A gear that turns a toy quadcopter's rotor from a motor lying at right angles to it. Heights are from the arm's underside, in mm.

- Pinion: 8 teeth, module 0.4, 20° pressure angle. Its axis is horizontal, crosses the wheel's axis at z 5.4, and the teeth run from 9 to 5.8 from that axis. The wheel lies above it.
- Reduction: 4.4 to 1, within 2%.
- Shaft: seat 2.1 across and knurled from z 4.8 to 9.5, then 1.96. A collar 3 across ends at z 4.8.
- Upper bearing: its underside is at z 12. Rotor thrust lifts the wheel against it, with 0.25 of float.
- Housing: inner radius 7.95, floor at z 5.4 outside the hub.
- Torque up to 4.2 mN·m, at 8,500 rpm, one way only, greased.
- Four per craft, 1,200,000 a year.

Thirty-five teeth on the 8-tooth pinion give 4.375 to 1. PA6 suits small greased teeth and moulds them finished, with teeth and bore in the same mould half so that they run true.

The teeth point down and lie between radii 6.7 and 7.4 mm. A crown tooth has to widen outwards, and its root grows from 0.65 to 1.15 mm. At the mean radius the force is 4.2 / 7.05 = 0.6 N. On one tooth 0.95 mm high and 0.7 mm long, taken at its thinnest root throughout, that bends it with about 12 MPa, which the nylon carries.

The rim stops at radius 7.45 mm and leaves 0.5 mm to the housing, enough for the gate's stub. A 0.9 mm web with six 2.2 mm holes joins it to the hub. The hub stands on the collar at z 4.8 and ends at z 11.75, which sets the 0.25 mm float. Its bore is 2.08 mm, for a press fit on the knurl.

The model, in CadQuery:

```python
"""Crown wheel."""

import cadquery as cq

MOTOR_Z = 5.4
WHEEL_TEETH = 35
TOOTH_TIP, TOOTH_ROOT = MOTOR_Z + 1.2, MOTOR_Z + 2.15
CROWN_TOOTH = ((6.7, 0.25, 0.65), (7.4, 0.22, 1.15))  # radius, width at the tip and at the root; the rim leaves 0.5 to the pod's wall for the gate's vestige
BUSH_L = 2
BUSH_Z = (2, 12)
SEAT_D = 2.1
KNURL_GRIP = 0.02
COLLAR_Z, END_FLOAT = (BUSH_Z[0] + BUSH_L, 4.8), 0.25  # the collar stands on the lower bush, with 0.08 of backlash left; thrust lifts the wheel's hub against the upper one


rim, top, bore = CROWN_TOOTH[1][0], TOOTH_ROOT + 0.9, (SEAT_D - KNURL_GRIP) / 2
wheel = (
    cq.Workplane("XZ")
    .polyline([
        (bore + 0.25, COLLAR_Z[1]),
        (1.9, COLLAR_Z[1]),
        (1.95, TOOTH_ROOT),
        (rim + 0.05, TOOTH_ROOT),
        (rim + 0.05, top),
        (1.95, top),
        (1.9, BUSH_Z[1] - END_FLOAT),
        (bore, BUSH_Z[1] - END_FLOAT),
        (bore, COLLAR_Z[1] + 0.3),
    ])
    .close()
    .revolve(360, (0, 0, 0), (0, 1, 0))
)

sections = [[(-root / 2, TOOTH_ROOT), (-tip / 2, TOOTH_TIP), (tip / 2, TOOTH_TIP), (root / 2, TOOTH_ROOT)] for _, tip, root in CROWN_TOOTH]
tooth = (
    cq.Workplane("YZ", origin=(CROWN_TOOTH[0][0], 0, 0))
    .polyline(sections[0])
    .close()
    .workplane(offset=rim - CROWN_TOOTH[0][0])
    .polyline(sections[1])
    .close()
    .loft(ruled=True)
)
teeth = cq.Workplane("XY").polarArray(0, 0, 360, WHEEL_TEETH).eachpoint(lambda loc: tooth.val().moved(loc))
holes = cq.Workplane("XY").polarArray(4.3, 0, 360, 6).circle(1.1).extrude(BUSH_Z[1])

result = wheel.union(teeth).cut(holes)
```
